Plain bearing for the belt wheels of a pool robot. Distances are from the seat's outer face.
- Seat: 21 mm bore in moulded plastic, 0.6° slimmer per side going in, either 13.5 mm deep and open behind or 16 mm deep and closed, with a keyway 3.3 mm wide and 9 mm deep that reaches 12.1 mm from the axis.
- Journal: acetal, 17 mm across near the face and 0.6° slimmer per side going in.
- The wheel's shoulder turns 2 mm outside the face and may push against the bearing.
- At the rollers, a loose washer on the journal lies behind the open seat, 14.3 mm inside the face.
- Radial load up to 200 N, 45 rpm.
- No grease or seals: pool water and sand get in.
- 96,000 a year.

Water is the only lubricant, so the material must not swell and close its clearance. HDPE takes up practically none. At 200 N the pressure is 200 / (17 × 15.7) = 0.75 MPa, at a rubbing speed of 0.04 m/s.

The bore follows the journal's taper, from 17.35 mm at the flange to 17.0 mm at the far end, with 0.35 mm of clearance all along. The same taper lets the core leave the mould.

A 3 mm key stops the bush from turning in its seat. The 28 mm flange is 1.7 mm thick, takes the wheel's end load and leaves 0.3 mm to the shoulder. The wheel also keeps the bush in, so it needs no press fit: the body is 20.8 mm in a 21 mm seat.

The part in CadQuery (millimetres):

```python
"""Bush. Polyethylene does not swell in water. Its key keeps it from turning, and the wheel keeps it in.
The seat's outer face is at Z = 177.5; the body goes into the seat towards -Z."""

from math import radians, tan
import cadquery as cq

DRAFT = 0.6
WHEEL_HUB_D = 17
BUSH_X = 163.5
BUSH_D = 21
BUSH_KEY = 3
BUSH_FLANGE_T = 1.7
FRAME_X = (164, 177.5)
KEY_L = 8


def lean(height, draft=DRAFT):
    return abs(height) * tan(radians(draft))


top = FRAME_X[1] + BUSH_FLANGE_T
body_r = (BUSH_D - 0.2) / 2
flange_r = (BUSH_D + 7) / 2
bore_r = (WHEEL_HUB_D + 0.35) / 2

bush = (
    cq.Workplane("XZ")
    .polyline(
        [
            (bore_r - lean(top - BUSH_X), BUSH_X),
            (body_r - lean(FRAME_X[1] - BUSH_X), BUSH_X),
            (body_r, FRAME_X[1]),
            (flange_r, FRAME_X[1]),
            (flange_r - lean(BUSH_FLANGE_T), top),
            (bore_r, top),
        ]
    )
    .close()
    .revolve(360, (0, 0), (0, 1))
)
bush = bush.faces("<Z").edges(cq.selectors.RadiusNthSelector(-1)).chamfer(0.4)
bush = bush.faces(">Z").edges(cq.selectors.RadiusNthSelector(0)).chamfer(0.4)

# The key has its full size at the flange and narrows towards -Z.
key_end = BUSH_KEY - 2 * lean(KEY_L)
key = (
    cq.Workplane("XY", origin=(0, BUSH_D / 2, FRAME_X[1] - KEY_L))
    .rect(key_end, key_end)
    .workplane(offset=KEY_L)
    .rect(BUSH_KEY, BUSH_KEY)
    .loft(ruled=True)
)

result = bush.union(key)
```
